- First segment of a gripper finger; 150 a year. Datum: knuckle axis; x toward the fingertip, y toward the back.
- Knuckle: 3.97 mm pin, between arms 16.5 mm apart. A gear of 7.75 mm radius with link plates, 8.5 mm wide in all, turns on the same pin. Its 30 mm lever swings from 85 to 40 degrees above x, and ends in a pin 12 mm long.
- A bar 4 mm thick, with eyes 10 mm across, runs from that lever to the fingertip.
- Middle joint at x = 68: 3.97 mm pin through the fingertip's 16 mm wide root, radius 4 mm. Load up to 200 N. When straight, the root's flank, tangent to that radius and sloping at 119 degrees, needs a stop.
- Wide open, a ledge lies at y = −4, x −7.9 to −4.2, and must stop the segment.
- A spring hooks on at (17.5, 6.2), 4 N.
- Rubber pad on the −y face: 34.5 x 19.6 mm, from x = 24.5.

Lever and bar need the middle of the segment, so it becomes a channel: an 8 mm floor along the pin line, and two cheeks 4.6 mm thick with 20.8 mm between them. The back stays open for the lever.

At the knuckle the root narrows to 16 mm to fit the arms, and a 9 mm slot takes gear and plates. A short spur behind the pin meets the ledge.

At the far end two ears, 22 mm over both, hold the fingertip with 0.25 mm a side. At 200 N each ear's bore sees about 100 / (4 x 2.4) = 10 MPa. The floor ends in a face sloped like the fingertip's flank, which is the straight stop. Its lower edge is cut back, so a curled fingertip can't pry on it.

I print it in ABS, as 150 a year don't pay for a mould. It lies on its pad face, so the layers run along the finger. Both 4 mm bores are reamed. An eye on the floor takes the spring, and a 1 mm recess locates the pad.

CAD program (FreeCAD, mm):

```python
"""Phalanx."""

import math
import FreeCAD as App
import Part
from FreeCAD import Vector

LEAD_IN = 0.4


def polar(length, angle, origin=Vector(0, 0, 0)):
    return origin + Vector(length * math.cos(math.radians(angle)), length * math.sin(math.radians(angle)), 0)


def tan(angle):
    return math.tan(math.radians(angle))


RECESS, RECESS_PLAY = 1, 0.15
PHALANX_L = 68
TIP_PIN = (-6.4, 13.5)
PIN_BORE, BOSS_R, SIDE_PLAY = 4, 4, 0.25
FINGER_W, EDGE_R, ROOT_W = 30, 4, 16
CHEEK_X, CHEEK_R, CHEEK_SLOPE, CHEEK_END = 22.4, 14.4, 12.3, 64
EAR_W, HOLLOW_W, HOLLOW_END = FINGER_W - 2 * EDGE_R, 20.8, (57, 61)
EAR_R = 2
NECK_X, GEAR_SLOT_END, FLOOR_END = (8, 12), 13.5, 4.6
FLOOR_RELIEF = 1
LINK_T = 4
LINK_R = 5
SLOT_W = LINK_T + 2 * SIDE_PLAY
PLATE_T = 2
CRANK_T = SLOT_W + 2 * PLATE_T
STOP_ANGLE = math.degrees(math.atan2(TIP_PIN[1], TIP_PIN[0]) + math.asin((LINK_R - BOSS_R) / math.hypot(*TIP_PIN)))
PAD_CORNER = 1
PHALANX_PAD_X, PHALANX_PAD_W = (24.5, 59), (19.6, 19.6)
FLOOR_EYE, EYE_R, EYE_D, EYE_T = (17.5, 6.2), 2.3, 2, 1.6
SPUR = (-7.5, -2)


def polygon(points):
    """The edges of a closed polygon."""
    return Part.makePolygon(points, True).Edges


def arc(start, middle, end):
    return Part.Arc(start, middle, end).toShape()


def prism(outline, span):
    """An outline extruded along span, half of it to each side."""
    face = Part.Face(Part.Wire(outline))
    return face.translated(span * -0.5).extrude(span)


def pin_hole(d, outer):
    """A bore along z, out to outer on both sides, with a lead-in at each mouth."""
    side = [(d / 2, outer - LEAD_IN), (d / 2 + LEAD_IN, outer), (0, outer)]
    points = side + [(r, -z) for r, z in reversed(side)]
    profile = Part.Face(Part.Wire(polygon([Vector(r, 0, z) for r, z in points])))
    return profile.revolve(Vector(0, 0, 0), Vector(0, 0, 1), 360)


def plate(outline, thickness):
    """An outline extruded about z = 0 with broken edges, which lead it into its fork."""
    solid = prism(outline, Vector(0, 0, thickness))
    return solid.makeChamfer(LEAD_IN, [e for e in solid.Edges if abs(e.CenterOfMass.z) > thickness / 4])


def pad_block(ends, width, height, grow=0):
    """A pad with rounded corners, standing on y = -BOSS_R."""
    block = Part.makeBox(
        ends[1] - ends[0] + 2 * grow, height, width + 2 * grow,
        Vector(ends[0] - grow, -BOSS_R, -width / 2 - grow),
    )
    return block.makeFillet(PAD_CORNER + grow, [e for e in block.Edges if e.BoundBox.YLength > height / 2])


centre = Vector(CHEEK_X, CHEEK_R - BOSS_R, 0)
crown = polar(CHEEK_R, 90 - CHEEK_SLOPE, centre)
end, gap = PHALANX_L + BOSS_R, ROOT_W / 2 + SIDE_PLAY
back = {x: Vector(x, crown.y - (x - crown.x) * tan(CHEEK_SLOPE), 0) for x in (HOLLOW_END[1], CHEEK_END, end)}
heel = polar(BOSS_R, STOP_ANGLE + 90, Vector(PHALANX_L, 0, 0))
stop = [Vector(heel.x + (y - heel.y) / tan(STOP_ANGLE), y, 0) for y in (BOSS_R, 0.5)]

# Cheeks
cheek_foot = Vector(CHEEK_X, -BOSS_R, 0)
cheeks = Part.makePolygon([cheek_foot, Vector(CHEEK_END, -BOSS_R, 0), back[CHEEK_END], crown]).Edges
cheeks.append(arc(crown, polar(CHEEK_R, 180, centre), cheek_foot))
phalanx = prism(cheeks, Vector(0, 0, FINGER_W))
phalanx = phalanx.makeFillet(
    EDGE_R, [e for e in phalanx.Edges if abs(e.CenterOfMass.z) > 1 and e.CenterOfMass.x < CHEEK_END - 1]
)
for side in (1, -1):
    corner = polygon([
        Vector(CHEEK_END, 0, side * EAR_W / 2),
        Vector(CHEEK_END, 0, side * FINGER_W),
        Vector(CHEEK_END + EAR_W / 2 - FINGER_W, 0, side * FINGER_W),
    ])
    phalanx = phalanx.cut(prism(corner, Vector(0, 4 * CHEEK_R, 0)))

# Ears
half_turn = (90 - CHEEK_SLOPE) / 2
setback = EAR_R * tan(half_turn)
round_centre = back[end] - Vector(EAR_R, setback, 0)
round_start = polar(EAR_R, 0, round_centre)
round_end = polar(EAR_R, 2 * half_turn, round_centre)
ear_foot, ear_tip = Vector(PHALANX_L, -BOSS_R, 0), Vector(end, 0, 0)
ears = [
    Part.LineSegment(ear_tip, round_start).toShape(),
    arc(round_start, polar(EAR_R, half_turn, round_centre), round_end),
]
ears += Part.makePolygon([round_end, back[HOLLOW_END[1]], Vector(HOLLOW_END[1], -BOSS_R, 0), ear_foot]).Edges
ears.append(arc(ear_foot, polar(BOSS_R, -45, Vector(PHALANX_L, 0, 0)), ear_tip))
phalanx = phalanx.fuse(plate(ears, EAR_W)).removeSplitter()

# Open back
side = [(0, HOLLOW_W / 2), (HOLLOW_END[0], HOLLOW_W / 2), (HOLLOW_END[1], gap), (end, gap)]
hollow = [Vector(x, 0, -z) for x, z in side] + [Vector(x, 0, z) for x, z in reversed(side)]
phalanx = phalanx.cut(prism(polygon(hollow), Vector(0, 4 * CHEEK_R, 0)))

# Floor and root
side = [(NECK_X[0], ROOT_W / 2), (NECK_X[1], HOLLOW_W / 2), (CHEEK_END, HOLLOW_W / 2)]
floor = [Vector(x, 0, -z) for x, z in side] + [Vector(x, 0, z) for x, z in reversed(side)]
phalanx = phalanx.fuse(prism(polygon(floor), Vector(0, 2 * BOSS_R, 0))).removeSplitter()
spur_top = polar(BOSS_R, 136)
root_low, root_high = Vector(NECK_X[1], -BOSS_R, 0), Vector(NECK_X[1], BOSS_R, 0)
boss_top = Vector(0, BOSS_R, 0)
root = Part.makePolygon([spur_top, Vector(SPUR[0], SPUR[1], 0), Vector(SPUR[0], -BOSS_R, 0), root_low]).Edges
root += [
    arc(root_low, Vector(NECK_X[1] + BOSS_R, 0, 0), root_high),
    Part.LineSegment(root_high, boss_top).toShape(),
    arc(boss_top, polar(BOSS_R, 113), spur_top),
]
phalanx = phalanx.fuse(plate(root, ROOT_W)).removeSplitter()
gear_slot_w = CRANK_T + 2 * SIDE_PLAY
phalanx = phalanx.cut(Part.makeBox(
    2 * GEAR_SLOT_END, 4 * BOSS_R, gear_slot_w, Vector(-GEAR_SLOT_END, -2 * BOSS_R, -gear_slot_w / 2)
))

# The floor ends in the stop on which the tip stands straight.
relief = stop + [
    Vector(PHALANX_L - FLOOR_END, -0.5, 0),
    Vector(PHALANX_L - FLOOR_END - FLOOR_RELIEF, -BOSS_R, 0),
    Vector(end, -BOSS_R, 0),
    Vector(end, BOSS_R, 0),
]
phalanx = phalanx.cut(prism(polygon(relief), Vector(0, 0, 2 * gap)))

# Spring eye
eye_x, eye_y = FLOOR_EYE
eye_left, eye_right = Vector(eye_x - EYE_R, eye_y, 0), Vector(eye_x + EYE_R, eye_y, 0)
eye = Part.makePolygon([eye_left, eye_left - Vector(0, 4, 0), eye_right - Vector(0, 4, 0), eye_right]).Edges
eye.append(arc(eye_right, Vector(eye_x, eye_y + EYE_R, 0), eye_left))
eye = prism(eye, Vector(0, 0, EYE_T)).cut(Part.makeCylinder(EYE_D / 2, 2 * EYE_T, Vector(eye_x, eye_y, -EYE_T)))
phalanx = phalanx.fuse(eye).removeSplitter()

phalanx = phalanx.cut(pad_block(PHALANX_PAD_X, PHALANX_PAD_W[0], RECESS, RECESS_PLAY))
phalanx = phalanx.cut(pin_hole(PIN_BORE, ROOT_W / 2))
phalanx = phalanx.cut(pin_hole(PIN_BORE, EAR_W / 2).translated(Vector(PHALANX_L, 0, 0)))

result = phalanx.removeSplitter()
Part.show(result)
```
